At the rear end of a light robot bridge, this part closes a roller block and joins it to the tube on which a camera head travels. With the tube's axis as datum, the block's M8 bolts come through at x ±52, z ±33.25, and the lower pair must be free to move 1.8 mm vertically to set the rollers. A 30 mm thick tube clamp is held by two M5 screws at x ±13, z -27, and brings up to 40 N. The end of a drive belt is held by an M5 screw through x 54, z 125, and pulls with 63 N. A 96 x 72 mm circuit board, fixed by M3 screws on an 88 x 64 mm pattern, needs a place above the block, clear of the belt. The next carriage leaves 81 mm on each side of the datum. Two bridges a year are built.

The loads are small, but four neighbours meet here, so one plate carries them all. It is routed from 10 mm clear polycarbonate, which also insulates the board and takes threads directly.

The outline is 156 x 200 mm, from 53 mm below the tube to 147 mm above it. The upper block holes are round, 8.2 mm; the lower ones are slots 10 mm long for the roller setting. The clamp's two holes are tapped M5. A 40 mm screw through clamp and washer has 9 mm of thread in the plate, plenty for 40 N.

The board is centred at x -22, z 105. Its right edge then lies at x 26, 28 mm from the belt's screw, and its four M3 threads keep 10 mm from the plate's top. The belt's hole is a plain 5.5 mm, so its screw can draw the belt tight through the plate.

The model, in CadQuery:

```python
"""Upper inner plate, drawn flat about the tube's axis: y here is the brief's z, and the thickness runs along z, from the roller block toward the clamp."""

import cadquery as cq

CLEAR = {3: 3.4, 4: 4.5, 5: 5.5, 6: 6.6, 8: 9, 12: 13.5}  # ISO 273 medium
BLOCK_T = 20
BLOCK_IN = 24
BLOCK_OUT = BLOCK_IN + BLOCK_T
BOLT_X, BOLT_Z, BOLT_HOLE, BOLT_SLOT = 52, 33.25, 8.2, 10  # the lower bolts lie in slots, which set the preload
PLATE_W, PLATE_T, PLATE_R, PLATE_END, PLATE_TOP = 156, 10, 3, 53, 147
BELT_Y = 36
VEE_SCREWS = [(side * 13, -27) for side in (-1, 1)]
TRUCK_HALF = 26
Y_DRIVE_X, Y_BELT_H = BLOCK_OUT - TRUCK_HALF, 125
Y_BELT_X = Y_DRIVE_X + BELT_Y
BOARD_HOLES = [(x, y) for x in (-44, 44) for y in (-32, 32)]
CARRIAGE_BOARD = (-22, 105)
SIDES = (-1, 1)

board_x, board_h = CARRIAGE_BOARD

plate = (  # at the rear, where it carries the bridge's board
    cq.Workplane("XY", origin=(0, -PLATE_END, 0))
    .box(PLATE_W, PLATE_END + PLATE_TOP, PLATE_T, centered=(True, False, False))
    .edges("|Z")
    .fillet(PLATE_R)
    .faces(">Z")
    .workplane(origin=(0, 0, PLATE_T))
    .pushPoints([(side * BOLT_X, BOLT_Z) for side in SIDES])
    .hole(BOLT_HOLE)
    .pushPoints([(side * BOLT_X, -BOLT_Z) for side in SIDES])
    .slot2D(BOLT_SLOT, BOLT_HOLE, 90)
    .cutThruAll()
    .pushPoints(VEE_SCREWS)
    .hole(5)
    .pushPoints([(board_x + across, board_h + up) for across, up in BOARD_HOLES])
    .hole(3)
    .pushPoints([(Y_BELT_X, Y_BELT_H)])
    .hole(CLEAR[5])
)

result = plate
```
